A robot's upper arm has a long cast cover on each side over the belt or the cables. The rims are narrow, and dust and splashed water must stay out.

Datum: the upper arc's centre, with x running down the arm.
- Outline of both rims: an arc of radius 58 at x = 0 and one of radius 51 at x = 162.4, joined by tangents.
- Rim width: 5 mm on the arm, 3.5 mm on the cover.
- M4 screws at (−24, ±46.5), (48, ±50.3), (120, ±47.2) and (186.5, ±38.5), each in a boss of at least 5.5 mm radius that stands inward from the rim.
- Gap when tight: 1.0 mm.
- The arm can warm to about 65 °C, and the white-painted joint is in plain view.
- Two seals per arm, 800 a year.

On rims this narrow there is no room for a groove, so the seal is a flat loop of sheet. It lies 1.0 mm inside the outline and is 3.5 mm wide. That covers the cover's 3.5 mm rim but for the outer 1.0 mm, with 1 mm to spare inside for misplacement.

The screws lie too far in for such a band: the upper ones are 52.3 mm from the arc's centre, while the band's inner edge is at 53.5. Each hole therefore has an eye of 5.45 mm radius, which leaves 3.2 mm of rubber on the inner side of a 4.5 mm hole and rests on the boss. On the outer side at least 2.3 mm is left.

White silicone matches the paint and keeps its spring when warm. Sheet of 1.2 mm is squeezed to 1.0. Silicone keeps its volume, so the 2.5 mm of the band that the cover's rim presses on spreads to 3.0 mm, about 0.25 mm on each side, and its edge stays about 0.75 mm inside the outline. A band cut only 0.2 mm inside would spread by some 0.3 mm on each side and show as a lip about 0.1 mm proud. The loop is symmetrical about its long axis, so one steel-rule die serves both sides of the arm.

The model, in build123d:

```python
"""Arm gasket."""

import math
from build123d import *

GASKET_SHEET = 1.2
TINE_R = 58
TINE_LOW_R = 51
TINE_SPAN = 162.4  # also the centre distance of the belt under one of the covers
TINE_SCREWS = [(s, k * u, k * way) for s, u, way in ((-24, 46.5, 117), (48, 50.3, 88), (120, 47.2, 88), (186.5, 38.5, 58)) for k in (1, -1)]
CLEAR = {3: 3.4, 4: 4.5, 5: 5.5, 6: 6.6, 8: 9}


def outline(plane, marks):
    """A closed outline through (u, v), or (u, v, radius) where the corner is rounded."""
    points = [plane.from_local_coords(m[:2]) for m in marks]
    runs = []
    for k, corner in enumerate(points):
        back, on = (points[k - 1] - corner).normalized(), (points[(k + 1) % len(points)] - corner).normalized()
        half, r = math.radians(back.get_angle(on)) / 2, marks[k][2] if len(marks[k]) > 2 else 0
        runs.append([corner + back * (r / math.tan(half)), corner + (back + on).normalized() * (r / math.sin(half) - r), corner + on * (r / math.tan(half))] if r else [corner])
    return Wire([e for k, run in enumerate(runs) for e in [Edge.make_line(runs[k - 1][-1], run[0])] + ([Edge.make_three_point_arc(*run)] if len(run) > 1 else [])])


def oval(plane, r0, r1, span):
    """Two circles and their tangents: r0 at the origin, r1 at span along the plane's x."""
    lean = (r0 - r1) / span
    c = math.sqrt(1 - lean * lean)
    a, b, d, e, tail, tip = (plane.from_local_coords(p) for p in ((r0 * lean, r0 * c), (r0 * lean, -r0 * c), (span + r1 * lean, -r1 * c), (span + r1 * lean, r1 * c), (-r0, 0), (span + r1, 0)))
    return Wire([Edge.make_three_point_arc(a, tail, b), Edge.make_line(b, d), Edge.make_three_point_arc(d, tip, e), Edge.make_line(e, a)])


def turned(plane, profile):
    """A profile (r, z) turned about the plane's normal."""
    upright = Plane(plane.origin, plane.x_dir, -plane.y_dir)
    return Solid.revolve(Face(outline(upright, profile)), 360, Axis(plane.origin, plane.z_dir))


def prism(wire, plane, depth):
    return Solid.extrude(Face(wire), plane.z_dir * depth)


def at(plane, point):
    return plane.shift_origin(plane.from_local_coords(point[:2]))


def posts(plane, points, r, z0, z1, taper=0):
    """Round bosses from z0 to z1 over a plane; r holds at z0."""
    return [turned(at(plane, p), [(0, z0), (r, z0), (r + taper * abs(z1 - z0), z1), (0, z1)]) for p in points]


def remove(*solids):
    add(list(solids), clean=False, mode=Mode.SUBTRACT)


def tine_edge(plane, inset):
    return oval(plane, TINE_R - inset, TINE_LOW_R - inset, TINE_SPAN)


outer = tine_edge(Plane.XY, 1.0)  # room for the squeezed rubber to spread without showing
inner = tine_edge(Plane.XY, 4.5)
marks = TINE_SCREWS
thread = 4

with BuildPart() as p:
    add(prism(outer, Plane.XY, GASKET_SHEET))
    remove(prism(inner, Plane.XY, GASKET_SHEET).cut(*posts(Plane.XY, marks, CLEAR[thread] / 2 + 3.2, -1, 2)), *posts(Plane.XY, marks, CLEAR[thread] / 2, -1, 2))

result = p.part
```
